An HDPE pesticide tank on a drone needs a threaded outlet at its lowest point, pointing down, through which it empties fully; we build 1,000 a year. The tank's wall is 3 mm thick with a 25 mm hole in the middle of a 44 mm flat. A screw cap with a 30.8 mm bore and a right-hand groove, 6 mm pitch, 3.15 mm wide and 1.5 mm deep, comes up to 2.5 mm from the tank and presses a sealing rim, 29 mm across, on the outlet's end 19 mm from the tank; from that rim a strainer 16 mm across, narrowing to 14 mm at its tip, reaches 20 mm up inside. The joint to the tank must stay tight for years against pesticide and vibration.

Glue doesn't hold on HDPE, so the neck is HDPE as well and is spin welded to the tank. That asks for a round part with a flange: 40 mm across, on the 44 mm flat. A 24.8 mm spigot centres it in the hole. Once welded, the spigot reaches as deep as the wall is thick, 3 mm, and ends flush with the inside, so that no lip holds liquid back. The weld melts away about 0.5 mm and the neck sinks by as much, so the flange has 0.5 mm more on its welded face, from which the moulded spigot stands out 2.5 mm. Without that stock the spigot would end about 0.5 mm proud inside the tank.

The neck is 30 mm outside and, once welded, 19 mm high. Its 3.5 mm wall leaves an even end face for the seal. The bore is 23 mm at the mouth and steps down to about 20 mm in the spigot, which leaves nearly 3 mm round the strainer for the flow.

The thread is a single turn at 6 mm pitch, 1.5 mm high, with sloping flanks. One turn holds a cap that sees only the tank's own head. The mould splits along the neck's axis, so it opens sideways off the thread and needs no unscrewing core.

CAD program (CadQuery, mm):

```python
"""Outlet neck, as moulded. Once welded, its flange lies on z = 0 against the tank, and +z points away from the tank, which is down as fitted."""

import cadquery as cq

TANK_WALL = 3
SPOUT_D = 30
SPOUT_L = 19
NECK_WALL = 3.5
SPOUT_SEAT = 25
WELD_MELT = 0.5  # stock on the flange's face, which the spin weld melts away
COIL_PITCH = 6
COIL_H = 1.5
COIL_W = 3
COIL_FLANK = 0.6
SPOUT_COIL_Z = 5


def coil(r0, r1, z, width, flank=0.0):
    """The single turn of a right-hand thread whose lower flank starts at z on +x."""
    helix = cq.Wire.makeHelix(COIL_PITCH, COIL_PITCH, r0, center=cq.Vector(0, 0, z))
    return (
        cq.Workplane("XZ")
        .polyline([(r0, z), (r1, z + flank), (r1, z + width - flank), (r0, z + width)])
        .close()
        .sweep(helix, isFrenet=True)
    )


d = SPOUT_D
seat = SPOUT_SEAT
height = SPOUT_L
z = SPOUT_COIL_Z

r, bore, spigot = d / 2, d / 2 - NECK_WALL, seat / 2 - 0.1
neck = (
    cq.Workplane("XZ")
    .polyline([
        (bore - 0.35, 2.5), (spigot - 2.4, 2.2), (spigot - 2.5, -TANK_WALL), (spigot - 0.5, -TANK_WALL),
        (spigot, 0.5 - TANK_WALL), (spigot, -WELD_MELT), (r + 5, -WELD_MELT), (r + 5, 1.6),
        (r, 2.2), (r, height - 0.8), (r - 0.8, height), (bore, height),
    ])
    .close()
    .revolve(360, (0, 0, 0), (0, 1, 0))
    .rotate((0, 0, 0), (0, 0, 1), 135)
    .union(coil(r - 0.5, r + COIL_H, z - 0.3, COIL_W, COIL_FLANK))
)

result = neck
```
